- In a hand-set film brake, a knob's stud squeezes a coil spring, which presses a friction shoe. This part goes between stud and spring.
- It slides in a drilled pocket, 18.5 mm in diameter.
- Spring: 18 outside, 13 inside, wire 2.5, squeezed to 25 mm at the tightest setting. It must stay central.
- Stud: M10, on the pocket's axis, with a plain chamfered end. It turns while it presses.
- Force: up to 250 N.
- The pocket is anodised aluminium; dry, since grease would spoil the shoe.
- 300 a year.

The stud turns and the spring shouldn't, so something flat and hard must part them. A small turned disc does it. Free-cutting steel is ample: 250 N on the stud's end, about 8 mm across, is only 5 MPa. Zinc plating keeps it from rusting, as it gets no grease.

The disc is 17.7 in diameter. It covers nearly all of the spring's end coil and has 0.8 of play in the pocket, so it slides without sticking. It is 4 thick.

On the spring's side a spigot of 12.5, 4 long, enters the coil with 0.5 of play and keeps it central. It is short enough to stay well clear of the shoe when the spring is down to 25. The other face is plain, so the stud finds its own place on it. The spigot's end and the disc's edge on the stud's side have 0.5 chamfers, which help the part into spring and pocket.

The part in build123d (millimetres):

```python
"""Spring seat."""

from build123d import *

SEAT_D = 17.7
SEAT_T = 4


def turned(*corners):
    """Half the section of a round piece about z, through (diameter, z) corners; a third number chamfers that corner."""
    with BuildSketch(Plane.XZ) as sketch:
        Polygon(*[(corner[0] / 2, corner[1]) for corner in corners], align=None)
        for corner in corners:
            if len(corner) > 2:
                chamfer(sketch.vertices().sort_by_distance((corner[0] / 2, corner[1], 0))[0], corner[2])
    return sketch.sketch


with BuildPart() as seat:
    revolve(turned((0, -4), (12.5, -4, 0.5), (12.5, 0), (SEAT_D, 0), (SEAT_D, SEAT_T, 0.5), (0, SEAT_T)))

result = seat.part
```
